Design the door of an indoor distribution board, 60,000 a year. It closes a frame opening of 286 × 257, flush with a face 7 mm ahead of the frame's back edge, and must open at least 100° and survive a 5 J blow. From the opening's middle, the hinge axis is at x 137.5, 3.5 ahead of that edge. Its pins are L-shaped 3 mm wire, 23 long with an 8 mm leg; they enter frame sockets that begin 127.3 above and below the middle, and must slide back to unhang the door.

Device fronts stand 1 mm ahead of the edge. A latch with a 35 mm square body snaps in at x -121, with barbs above and below, 2.2 to 5.2 right of its middle, that catch 1.5 behind the door's face. Its button turns on an upright 2 mm pin, 36 long, at x -124 and 1.5 behind the face; the pin's ends stand 0.5 out of the body, and the door must trap them. An inner cover must draw straight off the devices past the open door: its right flank is 215 high and stands at x 134, with a flute 10 wide at mid-height that goes in to x 130. The cover then moves 5 to the left, so that its lips, which reach 122 above and below the middle, pass the door's hinge. The door must resist flame.

Flame-retardant ABS gives a moulded pan of 283.6 × 253.8, with gaps of 1.2 at the sides and 1.6 above and below. The face is 2.5 thick, which leaves 3.5 to the devices, and a returned edge 7 deep stiffens it.

Two hollow knuckles at the right hold the pins. Each pin lies in a channel long enough for it to slide clear of the frame, and its leg clicks past two pips that keep it home. Side cores form the holes along the axis. With that axis 5.5 in from the opening's edge and 3.5 behind the face, the door opens to 2 × atan(5.5 / 3.5) = 115°.

Between the knuckles the returned edge is cut back so that the inner cover can pass. The latch's cut-out is 35.3 square, and two rebates thin the face there to 1.5 for the barbs.

CAD program (CadQuery, mm):

```python
"""Door."""

from math import radians, tan
import cadquery as cq

WALL = 2
DRAFT = 1
RIB_DRAFT = 0.5
PLAY = 0.15
SIDES = (1, -1)
ARM = 1.5
FRAME = (346, 317)
OPENING = (286, 257)
FACE_Y = -7
FACE_T = 2.5
DOOR_GAP = (1.2, 1.6)
OPEN_X, OPEN_Z = OPENING[0] / 2, OPENING[1] / 2
DOOR_X, DOOR_Z = OPEN_X - DOOR_GAP[0], OPEN_Z - DOOR_GAP[1]
HINGE_X, HINGE_Y, HINGE_D, HINGE_L, HINGE_BEND, HINGE_Z = 137.5, -3.5, 3, 23, 3, 112.5  # sliding pins of bent wire
PIP_SLOPE = 4
KNUCKLE_X, KNUCKLE_Y, KNUCKLE_Z, HEEL_Y, DOOR_LUG_Y, DOOR_LUG_W = 134, 4.5, 109, -2.2, 2.3, 7
HINGE_BORE = HINGE_D + 0.1
LATCH_X = -121
PIVOT_X = -3
PIVOT_D = 2
PIVOT_L = 36
CUTOUT = 35
CATCH_X = (2.2, 5.2)
CATCH_Y = FACE_Y + 1.5


def about(middle, size):
    return middle - size / 2, middle + size / 2


def both(half):
    return -half, half


def block(x, y, z, draft=DRAFT):
    """Drafted block: it spans x and z at depth y[0] and narrows toward y[1]."""
    w, length, h = (abs(b - a) for a, b in (x, y, z))
    inset = length * tan(radians(draft))
    return (
        cq.Workplane("XY")
        .wedge(w, length, h, inset, inset, w - inset, h - inset)
        .rotate((0, 0, 0), (0, 0, 1), 0 if y[1] > y[0] else 180)
        .translate((sum(x) / 2, sum(y) / 2, sum(z) / 2))
    )


def peg(x, y, z, d, draft):
    """Round peg along y; with draft it narrows toward the back."""
    length = y[1] - y[0]
    cone = cq.Solid.makeCone(
        d / 2, d / 2 - length * tan(radians(draft)), length, cq.Vector(x, y[0], z), cq.Vector(0, 1, 0)
    )
    return cq.Workplane(obj=cone)


def pan(size, corner):
    """Flat face with a returned edge, as frame and door have."""
    return (
        block(about(0, size[0]), (0, FACE_Y), about(0, size[1]))
        .edges("not(<Y or >Y)").fillet(corner)
        .edges("<Y").fillet(0.8)
        .cut(block(about(0, size[0] - 2 * WALL), (0, FACE_Y + FACE_T), about(0, size[1] - 2 * WALL)))
        .edges().filter(lambda e: abs(e.Center().y - (FACE_Y + FACE_T)) < 0.05).fillet(0.6)
    )


def door_heel():
    """Cut from the returned edge between the knuckles, so that the inner cover draws straight off the devices past the open door"""
    return block((DOOR_X - WALL - 0.5, FRAME[0] / 2), (HEEL_Y, 0), both(KNUCKLE_Z - 0.2), -3)


inside, edge = FACE_Y + FACE_T, DOOR_X - 0.5
door = pan((2 * DOOR_X, 2 * DOOR_Z), 1.2).cut(door_heel())
# Two hollow knuckles, and a lug between them
for y, z in ((KNUCKLE_Y, (KNUCKLE_Z, DOOR_Z - 0.5)), (KNUCKLE_Y, (0.5 - DOOR_Z, -KNUCKLE_Z)), (DOOR_LUG_Y, about(0, DOOR_LUG_W))):
    door = door.union(block((KNUCKLE_X, edge), (inside, y), z))
door = door.cut(block((KNUCKLE_X + ARM, edge - WALL), (DOOR_LUG_Y, inside), about(0, DOOR_LUG_W - 2 * ARM)))
for s in SIDES:
    # The pin slides in along a channel, and its leg clicks past two pips; a screwdriver slides it back to unhang the door
    slot, bore = about(HINGE_X, HINGE_BORE), HINGE_Z + HINGE_BEND
    door = door.cut(
        cq.Workplane("XY", origin=(HINGE_X, HINGE_Y, s * (bore + DOOR_Z) / 2))
        .circle(HINGE_BORE / 2)
        .extrude((DOOR_Z - bore) / 2, both=True)
    )
    door = door.cut(block(slot, (HINGE_Y - HINGE_D / 2 - PLAY, KNUCKLE_Y), (s * (KNUCKLE_Z - HINGE_L - 3), s * bore), -RIB_DRAFT))
    door = door.cut(block(slot, (0.5, KNUCKLE_Y), (s * (bore + ARM), s * (DOOR_Z - 0.5 - ARM)), -RIB_DRAFT))
    for side in SIDES:  # the pips rise gently from the walls, so that they strip from the core
        door = door.union(
            peg(HINGE_X + side * (HINGE_BORE + ARM) / 2, (HINGE_Y + WALL, KNUCKLE_Y), s * (HINGE_Z - 1.5), ARM - 0.1, -PIP_SLOPE)
        )
    # Rebate for a barb of the latch
    door = door.cut(block((LATCH_X + CATCH_X[0] - 1, LATCH_X + CATCH_X[1] + 1), (CATCH_Y, inside), (0, s * (CUTOUT / 2 + ARM)), 0))
door = door.cut(block(about(LATCH_X, CUTOUT + 2 * PLAY), (FACE_Y, inside), about(0, CUTOUT + 2 * PLAY), 0))
door = door.cut(block(about(LATCH_X + PIVOT_X, PIVOT_D + 1), (FACE_Y, inside), about(0, PIVOT_L + 0.8), 0))  # traps the button's pin

result = door
```
